We need the plain one of two legs that carry a press loader's beam, 300 a year. All heights are from the top of the foot plate (200 × 480 mm) that it is welded to. A 15 mm head plate is welded across its front from 1,150 mm upward; M8 threads through that plate at 1,407 mm must stay open from behind. A 60 mm square cross member meets the leg's inner side, centred 290 mm up and 36 mm behind the leg's front. A sheet shelf hangs on the front by two M6 screws, 22 mm apart, 360 mm up. When the carriage runs into its end stop, the leg takes 5 kN sideways at the head plate; a hard stop of the lift bends it forward with 1 kN m. The air is oily.

The side blow decides the section. Between cross member and head plate the leg is free for 830 mm and held at both ends, so it sees 5,000 × 830 / 2 = 2.1 kN m. A 50 × 100 × 4 mm tube has a section modulus of about 18 cm³ that way: 115 MPa, about half of S235's yield. Forward, the 100 mm depth gives 27.5 cm³ and 36 MPa.

Sawn tube needs no tooling and welds readily. Its corners have a 6 mm radius, and the cross member begins 6 mm behind the front, so it lies wholly on the flat side for a weld all round. I saw the leg to 1,380 mm, which leaves 230 mm along the head plate for welding and ends 23 mm under the M8 threads.

A 4 mm wall is thin for an M6 thread, so the shelf's two holes are 9 mm, with a small countersink, for flush rivet nuts. They lie 11 mm either side of the middle, where sideways bending stresses the wall less than at its corners.

CAD program (FreeCAD, mm):

```python
"""Leg."""

import FreeCAD as App
import Part
from FreeCAD import Vector

RIVET_NUTS = {4: (6, 8.5, 4.5), 5: (7, 10, 5.5), 6: (9, 13, 6.5)}  # thread: body, length as set, thread at the far end
RIVET_NUT_RIM = 0.4  # the small head sinks flush
FOOT_T = 20
LEG_W = 50
LEG_D = 100
LEG_WALL = 4
LEG_R = 6
LEG_L = 1380
SHELF_Z = 406
SHELF_SCREW_X, SHELF_SCREW_DOWN = (-11, 11), 26


def countersink(place, way, d, mouth):
    return Part.makeCone(mouth / 2, d / 2, (mouth - d) / 2, place, way)


def rivet_hole(place, way, size, depth):
    body = RIVET_NUTS[size][0]
    hole = Part.makeCylinder(body / 2, depth, place, way)
    return hole.fuse(countersink(place, way, body, body + 2 * RIVET_NUT_RIM))


def rounded_bar(width, height, radius, length):
    bar = Part.makeBox(width, height, length, Vector(-width / 2, -height / 2, 0))
    return bar.makeFillet(radius, [e for e in bar.Edges if e.BoundBox.ZLength > length / 2])


def tube(width, height, wall, radius, length):
    outside = rounded_bar(width, height, radius, length)
    inside = rounded_bar(width - 2 * wall, height - 2 * wall, radius - wall, length)
    return outside.cut(inside)


leg = tube(LEG_W, LEG_D, LEG_WALL, LEG_R, LEG_L)
for x in SHELF_SCREW_X:
    place = Vector(x, -LEG_D / 2, SHELF_Z - SHELF_SCREW_DOWN - FOOT_T)
    leg = leg.cut(rivet_hole(place, Vector(0, 1, 0), 6, LEG_WALL))

result = leg.removeSplitter()
Part.show(result)
```
